- Box behind a microscope's pillar from which two lamp arms spring, with their wiring inside.
- Datum: the box's centre; x along it, y away from the pillar, z up.
- Pillar ring: a flat face at y = -21 with two M3 threads, 6 mm deep, at x = ±4, z = 0.
- Each end, at x = ±34.5, is closed by a removable 3 mm plate. At its centre is a lamp arm with a 13 mm nut inside.
- The right plate also holds a 12 V socket, 12 mm toward +y and 8 mm down, with a 10 mm nut. The socket reaches 10 mm into the box.
- Wires run from the socket to both arms.
- Load: 5 N by hand at the end of a 375 mm arm, 1.9 N m on an end.
- Indoors, 12 V only.
- 3,000 a year.

Both ends need the same opening and the same screws, so one section along the whole length does the job. It is a sawn piece of 6063 extrusion, anodised black.

The section is 42 x 33 mm, with 3 mm side walls and 2 mm at the top and bottom. The hollow is 36 mm wide, which just takes the socket's nut beside the arm's. Its height sets the thinner walls: 8 mm down, the nut's corners reach 13.8 mm from the centre, and over a 3 mm wall the floor would lie at 13.5 mm. Unless a flat faced the floor, the nut would foul it by 0.3 mm and the plate wouldn't go on. With 2 mm the floor lies at 14.5 mm, which leaves the nut 0.7 mm. A rib 5 mm wide runs along the top and another along the bottom, and each is tapped M2.5 at both ends, 24 mm apart. The ribs stop 9.5 mm from the centre and clear the 13 mm nut.

Bending an arm sideways levers its plate about a side edge: 1.9 N m / 21 mm = 90 N, shared by two screws. Upward it is 1.9 N m / 28.5 mm = 67 N, mostly on one.

The box is held to the pillar ring by two M3 screws from inside. Two 6 mm holes in the far wall let the screws and their key through.

The model, in FreeCAD:

```python
"""Junction block."""

import FreeCAD as App
import Part
from FreeCAD import Vector

SIDES = (1, -1)  # right, left
PITCH = 0.45
BOX_L = 69
BOX_W = 42
BOX_H = 33
BOX_WALL = 3
BOX_FLOOR = 2  # top and bottom, thinner to clear the socket's nut
END_SCREW = 12


def tapped(m, length):
    """The room that a drill and a tap leave in the right end, on the x axis."""
    d, depth, end = m - PITCH, length + 2 * PITCH, BOX_L / 2
    inward = Vector(-1, 0, 0)
    thread = Part.makeCylinder(m / 2, length, Vector(end, 0, 0), inward)
    drill = Part.makeCylinder(d / 2, depth, Vector(end, 0, 0), inward)
    tip = Part.makeCone(d / 2, 0, 0.3 * d, Vector(end - depth, 0, 0), inward)
    return thread.multiFuse([drill, tip])


def junction_bore():
    """The hollow of the section, with a screw rib above and below."""
    w, h, rib = BOX_W / 2 - BOX_WALL, BOX_H / 2 - BOX_FLOOR, END_SCREW - 2.5
    half = [(w, h), (2.5, h), (2.5, rib), (-2.5, rib), (-2.5, h), (-w, h)]
    return half + [(-y, -z) for y, z in half]


points = [Vector(-BOX_L / 2, y, z) for y, z in junction_bore()]
bore = Part.Face(Part.makePolygon(points + points[:1])).extrude(Vector(BOX_L, 0, 0))
result = Part.makeBox(
    BOX_L, BOX_W, BOX_H, Vector(-BOX_L / 2, -BOX_W / 2, -BOX_H / 2)
).cut(bore)

screw = tapped(2.5, 6.5)
for t in SIDES:
    right = screw.translated(Vector(0, 0, t * END_SCREW))
    left = right.rotated(Vector(0, 0, 0), Vector(0, 0, 1), 180)
    result = result.cut(right).cut(left)

for t, d in zip(SIDES, (6, 3.4)):
    for s in SIDES:
        hole = Part.makeCylinder(
            d / 2, BOX_WALL + 1, Vector(s * 4, t * BOX_W / 2, 0), Vector(0, -t, 0)
        )
        result = result.cut(hole)

Part.show(result)
```
